A 3 lb combat robot needs a spinning weapon that stores 200 J at 14,800 rpm, strikes over at least 100 mm of width and survives 5.4 kN on its striking edge for 1 ms. Measured along its axis from the robot's middle, it ends in two hubs with slots 12.05 × 9.55 mm and 6.5 mm deep, whose floors lie at ±88.35 mm; an M4 screw comes through each floor. The bearings' centres are at ±86.35 mm. Inboard of the hubs, spacers end at ±80.85 mm, and on the right a 16.5 mm long drive pulley must also fit over the weapon's end and turn with it. A wall stands 41.2 mm behind the axis and the floor 41.1 mm below it. Two plates, 25 mm above and below the axis, flank the weapon's ends: their front edges slant from 38 mm behind the axis, at 44 mm right and 61 mm left of the middle, forward to 13.5 mm behind it, at 70 and 86.5 mm. Nuts 11 mm across, 32.5 mm behind the axis and 14 mm above and below it, reach in to ±79.5 mm. Keep 2 mm or more off all of these. It must run in balance and strike in either direction of spin. Two a year.

A flat plate puts its steel in two bars far from the axis. I use 450 HB wear steel, cut from plate and ground to 9.5 mm, which also fits the hubs' slots. A swing of 76.2 mm clears wall and floor by 3 mm. With the corners of its ends cut back, the weapon also clears plates and nuts by 3 mm or more. The bars, 221 g at a mean radius of 28 mm, hold 208 J by themselves.

Five teeth, 6.7 mm wide at 26.7 mm pitch, span 113 mm and strike with either face. They stand on one bar only, so that bar is 10.3 mm wide and the plain one 12.7 mm; the window lies off centre to balance them. Its corners are rounded to 6 mm, since the spinning bars bend hardest there.

Tangs 12 mm wide reach the hubs, with M4 threads in their ends. The right one is 24 mm long to carry the pulley. A hit on the nearest tooth bends it with 4,110 N × 22 mm / 181 mm³ = 500 MPa, below half the yield of about 1,200 MPa. Its root has a 2 mm fillet.

The model, in CadQuery:

```python
"""Beater. It is balanced on its bearings by dressing the heavy bar.

The origin is on the axis, midway between the body's end faces and 8.25 mm left of the robot's middle; y points to the right.
"""

import math
import cadquery as cq

UP_Y = 83.5
UP_T = 6.35
UP_OUT_Y = UP_Y + UP_T
SWING, BEATER_T, BEATER_L, BEATER_W = 76.2, 9.5, 145.2, 66.4
TEETH, TOOTH_PITCH, TOOTH_W, TOOTH_ROOT_R = 5, 26.7, 6.7, 3.5
FRONT_CORNER_X, REAR_CORNER = -19.5, (24, 50)
WINDOW_L, WINDOW_X = 122, (-22.9, 20.5)  # off centre, which balances the teeth
WINDOW_FRONT_CUT, WINDOW_REAR_CUT = (8, 8), (5.5, 11)
WINDOW_R = 6  # rounded, these corners bear 560 MPa at full speed, under half the steel's yield
BEARING_W = 7
SPACER_T = 2
BEARING_Y = UP_OUT_Y - BEARING_W
SPACER_Y = BEARING_Y - SPACER_T
BEATER_Y = BEATER_L / 2 - SPACER_Y  # left of centre, to make room for the belt
TANG_W, TANG_END_Y, TANG_LEAD, TANG_ROOT_R = 12, 88.35, 0.5, 2
TANG_THREAD, TANG_TAP_DRILL, TANG_THREAD_L, TANG_HOLE_L = 4, 3.3, 7, 8.5  # M4 in each tang's end
TOOTH_X = math.sqrt(SWING**2 - BEATER_T**2) / 2


def both_ends(*corners):
    """The corners, followed by their mirror images across y = 0."""
    return [*corners, *[(x, -y) for x, y in corners[::-1]]]


# x points away from the teeth and y along the axis
half_l, half_w, (front, rear) = BEATER_L / 2, BEATER_W / 2, WINDOW_X
teeth_end = (TEETH - 1) / 2 * TOOTH_PITCH + TOOTH_W / 2
window_end = WINDOW_L / 2

window = (
    cq.Workplane("XY")
    .polyline(both_ends((rear, window_end - WINDOW_REAR_CUT[1]), (rear - WINDOW_REAR_CUT[0], window_end),
                        (front + WINDOW_FRONT_CUT[0], window_end), (front, window_end - WINDOW_FRONT_CUT[1])))
    .close()
    .extrude(BEATER_T / 2, both=True)
    .edges("|Z")
    .fillet(WINDOW_R)
)

teeth = (
    cq.Workplane("XY")
    .center(-(TOOTH_X + half_w) / 2, 0)
    .rarray(1, TOOTH_PITCH, 1, TEETH)
    .rect(TOOTH_X - half_w, TOOTH_W)
    .extrude(BEATER_T / 2, both=True)
)

beater = (
    cq.Workplane("XY")
    .polyline(both_ends((half_w, REAR_CORNER[1]), (REAR_CORNER[0], half_l), (FRONT_CORNER_X, half_l), (-half_w, teeth_end)))
    .close()
    .extrude(BEATER_T / 2, both=True)
    .union(teeth)
    .edges("|Z")
    .edges(cq.selectors.BoxSelector((-half_w - 0.1, 1 - teeth_end, -1), (-half_w + 0.1, teeth_end - 1, 1)))
    .fillet(TOOTH_ROOT_R)
)

for k in (-1, 1):  # tangs
    y0, y1 = k * half_l, k * TANG_END_Y - BEATER_Y
    tang = cq.Workplane("XY").center(0, (y0 + y1) / 2).rect(TANG_W, abs(y1 - y0)).extrude(BEATER_T / 2, both=True)
    beater = beater.union(tang)

beater = (
    beater.edges("|Z")
    .edges(cq.selectors.BoxSelector((-TANG_W, -half_l - 0.1, -1), (TANG_W, half_l + 0.1, 1)))
    .fillet(TANG_ROOT_R)
    .edges("|Z")
    .edges("<Y or >Y")
    .chamfer(TANG_LEAD)
    .cut(window)
)

for end in ("<Y", ">Y"):
    beater = (
        beater.faces(end)
        .workplane(origin=(0, 0, 0))
        .cboreHole(TANG_TAP_DRILL, TANG_THREAD, TANG_THREAD_L, TANG_HOLE_L)
    )

result = beater
```
